This is the far 6 m of a 12 m bridge beam, joined end to end with its near half. Carriages run beside both upright faces, which are 200 mm apart, on 100 x 20 mm steel tracks welded under the beam. The beam spans 11.28 m between posts and carries 7.85 kN at midspan plus itself; up to 450 mm of height is free.

Measure from the far end and the underside. A 40 mm drive shaft crosses at 140 and 105 mm. Around it the outer face takes a bearing unit with M14 bolts on a 102 mm square and a drive bracket with M10 bolts 224 x 140 mm apart. Both screw into a 20 mm tapped plate welded inside that face. Cable trough screws, M6, come in pairs 152 mm apart on top, at 200, 1,700, 2,100, 3,600, 4,000, 5,500 and 5,900 mm. Cables up to 14 mm thick enter the trough at 3,870 mm and leave the side at 330 mm. It needs a lifting point. Indoors, dusty; 12 a year.

Bending decides the section. 7.85 kN at the middle of 11.28 m gives 22.1 kN m. A 200 x 400 x 6 mm tube has a section modulus of about 740,000 mm3, so the stress is 30 MPa and the sag 7.6 mm; the tube's own weight adds about 11.5 MPa and 3.6 mm, or 16 MPa and 5 mm with the tracks. The closed shape also resists twist from a carriage on one side and serves as the cable duct.

It is sawn from S355 hollow section and drilled in a jig, which keeps the bearing, bracket and trough patterns in line. The shaft hole is 70 mm, 15 mm clear all round. Bearing and bracket holes are clearance holes in the outer wall only, since 6 mm is too little thread for M14; the plate inside holds the threads. The light trough screws are tapped straight into the top wall. Cable holes are 60 mm, with room for a rubber grommet. A 32 mm hole through both sides takes the lifting gear of the welded beam, together with the near half's hole 3,630 mm away. It lies 1,020 mm from this half's middle, so this half alone would swing down almost upright from it: until the halves are welded, lift it in two slings round the tube.

The part in CadQuery (millimetres):

```python
"""Front beam far.

y runs from the weld at midspan (0) to the far end (6000), z from the beam's mid-height, 200 above its underside; the outer face is at -x.
"""

import cadquery as cq

SPAN = 12000
HALF = SPAN / 2  # each beam is two lengths, butt-welded
BEAM_W = 200
BEAM_H = 400
BEAM_T = 6
BEAM_TOP = 3550
BEAM_Z = BEAM_TOP - BEAM_H / 2
SLING_HOLES, SLING_Z, SLING_D = (4350, 7980), 3475, 32
CABLE_HOLE, CABLE_OUT_Y = 60, 330  # the leads enter and leave clear of the cross shafts
TROUGH_SCREWS, TROUGH_SCREW_X, TROUGH_CABLE = (200, 1700), 76, 1830
SHAFT_Z = 3255
SHAFT_END = 140
SHAFT_HOLE = 70
FLANGE_BEARING_UNIT_E = 102  # bolt spacing
BOLT_SQUARE = FLANGE_BEARING_UNIT_E  # UCF208 flanged bearing, and the gearbox's flange
LANTERN_BOLTS = (224, 140)
TROUGHS, ANCHOR = (4400, 6300, 8200, 10100), 8000
CLEAR = {10: 11, 14: 15.5}

start = HALF
top = BEAM_H / 2
shaft = HALF - SHAFT_END
shaft_z = SHAFT_Z - BEAM_Z
sling_z = SLING_Z - BEAM_Z


def here(places):
    return [y - start for y in places if start < y < start + HALF]


def side_holes(d, centres, depth):
    return cq.Workplane("YZ", origin=(-BEAM_W / 2, 0, 0)).pushPoints(centres).circle(d / 2).extrude(depth)


def top_holes(d, centres):
    return cq.Workplane("XY", origin=(0, 0, top)).pushPoints(centres).circle(d / 2).extrude(-BEAM_T)


def bolts(w, h):
    return cq.Workplane("YZ", origin=(-BEAM_W / 2, shaft, shaft_z)).rarray(w, h, 2, 2)


# hollow section
bore = (
    cq.Workplane("XZ")
    .rect(BEAM_W - 2 * BEAM_T, BEAM_H - 2 * BEAM_T)
    .extrude(-HALF)
    .edges("|Y")
    .fillet(BEAM_T)
)
half = (
    cq.Workplane("XZ")
    .rect(BEAM_W, BEAM_H)
    .extrude(-HALF)
    .edges("|Y")
    .fillet(2 * BEAM_T)
    .cut(bore)
)

# cross shaft, its bearing and the lantern
half = (
    half.cut(side_holes(SHAFT_HOLE, [(shaft, shaft_z)], BEAM_W))
    .cut(bolts(BOLT_SQUARE, BOLT_SQUARE).circle(CLEAR[14] / 2).extrude(BEAM_T))
    .cut(bolts(*LANTERN_BOLTS).circle(CLEAR[10] / 2).extrude(BEAM_T))
)

# slings and the leads' way out
half = half.cut(side_holes(SLING_D, [(y, sling_z) for y in here(SLING_HOLES)], BEAM_W)).cut(
    side_holes(CABLE_HOLE, [(HALF - CABLE_OUT_Y, sling_z)], BEAM_T)
)

# cable trough
screws = here([y + s for y in TROUGHS for s in TROUGH_SCREWS])
feeds = here([ANCHOR - TROUGH_SCREWS[1] + TROUGH_CABLE])
half = half.cut(top_holes(6, [(x, y) for y in screws for x in (-TROUGH_SCREW_X, TROUGH_SCREW_X)])).cut(
    top_holes(CABLE_HOLE, [(0, y) for y in feeds])
)

result = half
```
